A crane's hoist belt leaves its drum and passes down between two rollers. Below them a switch feels whether the belt is taut. One part must hold both rollers' pins and the switch under a frame beam.

Datum: midway between the roller axes. The reference plane is the beam's vertical side.

- Beam side: from 28 to 108 mm above the datum.
- The pins screw into steel sleeves of 24.8 mm diameter, 22.5 mm to either side and square to the reference plane. Nuts close them behind that plane.
- The belt's middle is 70 mm in front of the plane.
- Switch: 30 wide, 64 high, 28 deep; centre 40 mm to one side and 76 mm down. Two M4 x 35 screws pass through it, 30 and 50 mm to that side and 86 mm down.
- Side force on the rollers: 0.4 kN.
- Dusty hall; 12 a year.

All three items mount square to one plane, so a single flat plate on the beam's side carries them. It is laser cut from 8 mm S235, 116 mm wide and 192 mm high.

It reaches 80 mm above the datum, which laps the beam by 52 mm for the weld. It ends 112 mm below, 4 mm past the switch. The pins lie lower than the beam's underside, so the nuts behind the plate stay reachable.

Two 25 mm holes take the sleeves, which are welded in. The 0.4 kN acts about 66 mm from the plate's middle and twists it with 26 N m. On 116 x 8 mm that is 11 MPa in shear, so the rollers stay parallel.

The switch needs no nuts: its screws enter two M4 threads in the plate, and 35 mm less the 28 mm body leaves 7 mm of thread.

CAD program (CadQuery, mm):

```python
"""Guide plate."""

import cadquery as cq

BOSS_HOLE = 25
BELT_GUIDE_D = 40
BELT_GUIDE_GAP = 5
GUIDE_PLATE_W, GUIDE_PLATE_T, GUIDE_PLATE_YS = 116, 8, (-112, 80)
SLACK_SWITCH_AT = (40, -76)
SLACK_SCREWS = ((-10, -10), (10, -10))


def plate(width, y0, y1, thickness, holes=(), corner=3):
    """A flat plate that stands on its edge y0; holes are (diameter, x, y)."""
    piece = (
        cq.Workplane("XY")
        .center(0, (y0 + y1) / 2)
        .rect(width, y1 - y0)
        .extrude(thickness)
    )
    if corner:
        piece = piece.edges("|Z and >Y").fillet(corner)
    for d, x, y in holes:
        piece = piece.cut(cq.Workplane("XY").moveTo(x, y).circle(d / 2).extrude(thickness))
    return piece


def row(count, pitch):
    return [pitch * (k - (count - 1) / 2) for k in range(count)]


BELT_GUIDE_XS = row(2, BELT_GUIDE_D + BELT_GUIDE_GAP)

x, y = SLACK_SWITCH_AT
holes = [(BOSS_HOLE, at, 0) for at in BELT_GUIDE_XS] + [(4, x + dx, y + dy) for dx, dy in SLACK_SCREWS]

result = plate(GUIDE_PLATE_W, *GUIDE_PLATE_YS, GUIDE_PLATE_T, holes)
```
